- Closes the rear of a hollow robot joint over its drive board. Datum: rear face, z = 0; 0° is +x.
- Housing at z 25: 83 outside, pilot 68.98 × 1.5 high, 2.5 pin at 277.5° standing out 3.
- M4 screws pass on a 75 circle: twelve every 30°, nine at 15, 45, 105, 135, 165, 225, 255, 285 and 345°.
- Fixed link behind: a ring 62 inside, 66 spigot under 3 high, 3 mm pins standing out 3 at 75° and 195°. It is relieved 8.5 × 2 deep over the heads of the nine screws, 8 × 1.5, which bear on the rear face.
- Board, 67.2 across, underside at z 9.2; parts up to 4.5 tall. Six hot transistors, 1 tall, around (−22.25, 0), over a 10 × 21 pad squeezed to 1.5.
- Sockets: 5.2 × 10.2, 10 tall, at (25.8, ±6.5); 5.75 × 9.9, 7 tall, at (17.3, ±6.5).
- Bearing 21 × 4 at z 4.7 to 8.7, round a turning tube. A 9 mm cable bundle leaves through it.
- Clamped under 120 N·m of torque and 282 N·m of tilt.
- 2,000 a year.

The screws clamp this piece in compression, so 6061-T6 is strong enough and cheaper than 7075. It is turned from bar, then milled, with no casting tool to pay off.

The 69 bore takes the pilot and clears the board. It leaves a 7 mm wall for the screw circle, with only 0.85 between the 4.3 holes and the bore. A radial slot takes the pin, because the pilot already centres the cover.

Inside, the floor drops to z 4.5, which gives 4.7 under the board and leaves 1.5 over the link's recess. Two things stay standing. One is a 24.5 boss round the bearing. The other is a pedestal 22 wide at z 6.7: the transistors end at 8.2, so the pad is squeezed to 1.5.

Behind the bearing the bore narrows to 11. This lip stands still and hides the tube's end, and its 1 mm round lets the cables bend without meeting a turning edge. Four windows of 7 × 11.4 let the sockets through the floor to meet their plugs. The taller pair ends 0.8 behind the rear face, inside the link's ring.

CAD program (CadQuery, mm):

```python
"""Rear cover."""

from math import cos, radians, sin, tan
import cadquery as cq

BODY_D = 83
HEAD_H = 1.5
COVER_H = 25
Z_COVER = HEAD_H
Z_HOUSING = Z_COVER + COVER_H
RECESS_D = 66
BORE_D = 11
RIM_PCD = 75
REAR_SCREW_ANGLES = [group + step for group in (15, 135, 255) for step in (-30, 0, 30)]
MOUNT_ANGLES = range(0, 360, 30)
HOUSING_SCREW_ANGLES = (75, 195, 315)
COVER_DOWEL_ANGLE = 277.5
MOUNT_DOWEL_ANGLES = HOUSING_SCREW_ANGLES[:2]  # for the fixed link's pins
PILOT_PLAY = 0.02
LEAD, BREAK, SEAM = 0.3, 0.2, 0.1
PILOT_H = 1.5
CLEAR_D = {2: 2.2, 2.5: 2.7, 3: 3.4, 4: 4.3}
DRILL_POINT = 140
GEAR_DOWEL_D, CASE_DOWEL_D = 3, 2.5
DOWEL_SLIP = 0.02
DOWEL_HOLE_H = 4
REAM_STOCK = 0.2
CASE_DOWEL_OUT = 3
DOWEL_SLOT_PLAY, DOWEL_SLOT_RUN, DOWEL_SLOT_H = 0.04, 0.4, CASE_DOWEL_OUT + 0.5  # a pilot centres the piece, so its dowel only clocks it, in a radial slot
B6702 = (15, 21, 4)
COVER_BORE_D = 69
Z_FLOOR = Z_HOUSING - PILOT_H
SHIELD_T = 0.5
Z_SHIELD = Z_FLOOR - SHIELD_T
READER_POST_H, DRIVE_POST_H, READER_T, DRIVE_T = 6, 5, 1.2, 1.6
Z_READER = Z_SHIELD - READER_POST_H - READER_T
Z_DRIVE = Z_READER - DRIVE_POST_H - DRIVE_T
FET_H = 1
POWER_PLACES = [(25.8, 6.5), (25.8, -6.5)]
BUS_PLACES = [(16.8, 6.5), (16.8, -6.5)]
BUS_BODY_SHIFT = 0.5
Z_REAR_RECESS, REAR_MOUTH_R = Z_COVER + 3, 1
Z_COVER_FLOOR, COVER_POCKET_D, COVER_CORNER_R = Z_REAR_RECESS + 1.5, (24.5, 68.6), 4.5
COVER_ROOM_D = (COVER_POCKET_D[0] + 0.4, COVER_POCKET_D[1] - 0.4)
Z_COVER_BOSS = Z_DRIVE - 0.5
Z_TUBE_BEARING = Z_COVER_BOSS - B6702[2]
COVER_LIP_D = 19
Z_COVER_LIP = Z_TUBE_BEARING - 0.5
PAD_T = 2
PAD_SQUEEZE = 0.5
PEDESTAL_W, Z_PEDESTAL = 22, Z_DRIVE - FET_H - PAD_T + PAD_SQUEEZE
WINDOW_SIZE, WINDOW_R = (7, 11.4), 2
WINDOW_PLACES = POWER_PLACES + [(x + BUS_BODY_SHIFT, y) for x, y in BUS_PLACES]


def turned_cover():
    """The turned piece, with the height datum Z_COVER as its z = 0."""
    bore, seat, lip = COVER_BORE_D / 2, (B6702[1] + PILOT_PLAY) / 2, COVER_LIP_D / 2
    mouth, recess, outside = BORE_D / 2, RECESS_D / 2, BODY_D / 2
    round_x, round_z = mouth + REAR_MOUTH_R, Z_REAR_RECESS + REAR_MOUTH_R
    return (
        cq.Workplane("XZ", origin=(0, 0, -Z_COVER))
        # bore
        .moveTo(bore + LEAD, Z_HOUSING)
        .lineTo(bore, Z_HOUSING - LEAD)
        .lineTo(bore, Z_COVER_BOSS)
        # seat
        .lineTo(seat + LEAD, Z_COVER_BOSS)
        .lineTo(seat, Z_COVER_BOSS - LEAD)
        .lineTo(seat, Z_TUBE_BEARING)
        .lineTo(lip, Z_TUBE_BEARING)
        .lineTo(lip, Z_COVER_LIP)
        .lineTo(mouth + BREAK, Z_COVER_LIP)
        .lineTo(mouth, Z_COVER_LIP - BREAK)
        # mouth
        .threePointArc(
            (round_x - REAR_MOUTH_R * cos(radians(45)), round_z - REAR_MOUTH_R * sin(radians(45))),
            (round_x, Z_REAR_RECESS),
        )
        .lineTo(recess, Z_REAR_RECESS)
        .lineTo(recess, Z_COVER + LEAD)
        .lineTo(recess + LEAD, Z_COVER)
        # outside
        .lineTo(outside - SEAM, Z_COVER)
        .lineTo(outside, Z_COVER + SEAM)
        .lineTo(outside, Z_HOUSING - SEAM)
        .lineTo(outside - SEAM, Z_HOUSING)
        .close()
        .revolve(360, (0, 0, 0), (0, 1, 0))
    )


def on_circle(pcd, angles):
    return [(pcd / 2 * cos(radians(a)), pcd / 2 * sin(radians(a))) for a in angles]


def blind_hole(d, depth, drill_d, drill_depth):
    """A reamed blind hole going up from z = 0, with the drilled end and point beyond it."""
    point = drill_d / 2 / tan(radians(DRILL_POINT / 2))
    return (
        cq.Workplane("XZ")
        .polyline([
            (0, 0), (d / 2, 0), (d / 2, depth), (drill_d / 2, depth),
            (drill_d / 2, drill_depth), (0, drill_depth + point),
        ])
        .close()
        .revolve(360, (0, 0, 0), (0, 1, 0))
    )


def ream_drill(d, depth=DOWEL_HOLE_H):
    """Diameter and depth of the drill for a blind dowel hole."""
    return d - REAM_STOCK, depth + 0.6


def cover_pocket():
    """The room for the drive's tall parts: it leaves the bearing's boss and the power stage's pedestal."""
    height = Z_PEDESTAL - Z_COVER_FLOOR
    floor = Z_COVER_FLOOR - Z_COVER
    pedestal = cq.Workplane("XY", origin=(-BODY_D, 0, floor)).box(
        BODY_D, PEDESTAL_W, height, centered=(False, True, False)
    )
    return (
        cq.Workplane("XY", origin=(0, 0, floor))
        .circle(COVER_ROOM_D[1] / 2)
        .circle(COVER_ROOM_D[0] / 2)
        .extrude(height)
        .cut(pedestal)
        .edges("|Z")
        .filter(lambda e: e.Center().x < 0)
        .fillet(COVER_CORNER_R)
    )


# down to the pedestal, round the bearing's boss
boss_pocket = (
    cq.Workplane("XY", origin=(0, 0, Z_PEDESTAL - Z_COVER))
    .circle(COVER_POCKET_D[1] / 2)
    .circle(COVER_POCKET_D[0] / 2)
    .extrude(Z_COVER_BOSS - Z_PEDESTAL)
)

# windows for the power and bus sockets
windows = (
    cq.Workplane("XY")
    .pushPoints(WINDOW_PLACES)
    .rect(*WINDOW_SIZE)
    .extrude(Z_COVER_FLOOR - Z_COVER)
    .edges("|Z")
    .fillet(WINDOW_R)
)

cover = turned_cover().cut(boss_pocket).cut(cover_pocket()).cut(windows)

cover = (
    cover.faces(">Z")
    .workplane(origin=(0, 0, COVER_H))
    .pushPoints(on_circle(RIM_PCD, [*MOUNT_ANGLES, *REAR_SCREW_ANGLES]))
    .hole(CLEAR_D[4])
)

# radial slot for the case dowel
dowel_slot = (
    cq.Workplane("XY", origin=(0, 0, COVER_H))
    .polarArray(RIM_PCD / 2, COVER_DOWEL_ANGLE, 360, 1)
    .slot2D(DOWEL_SLOT_RUN + CASE_DOWEL_D + DOWEL_SLOT_PLAY, CASE_DOWEL_D + DOWEL_SLOT_PLAY)
    .extrude(-DOWEL_SLOT_H)
)
cover = cover.cut(dowel_slot)

dowel_hole = blind_hole(GEAR_DOWEL_D + DOWEL_SLIP, DOWEL_HOLE_H, *ream_drill(GEAR_DOWEL_D))
for x, y in on_circle(RIM_PCD, MOUNT_DOWEL_ANGLES):
    cover = cover.cut(dowel_hole.translate((x, y, 0)))

result = cover
```
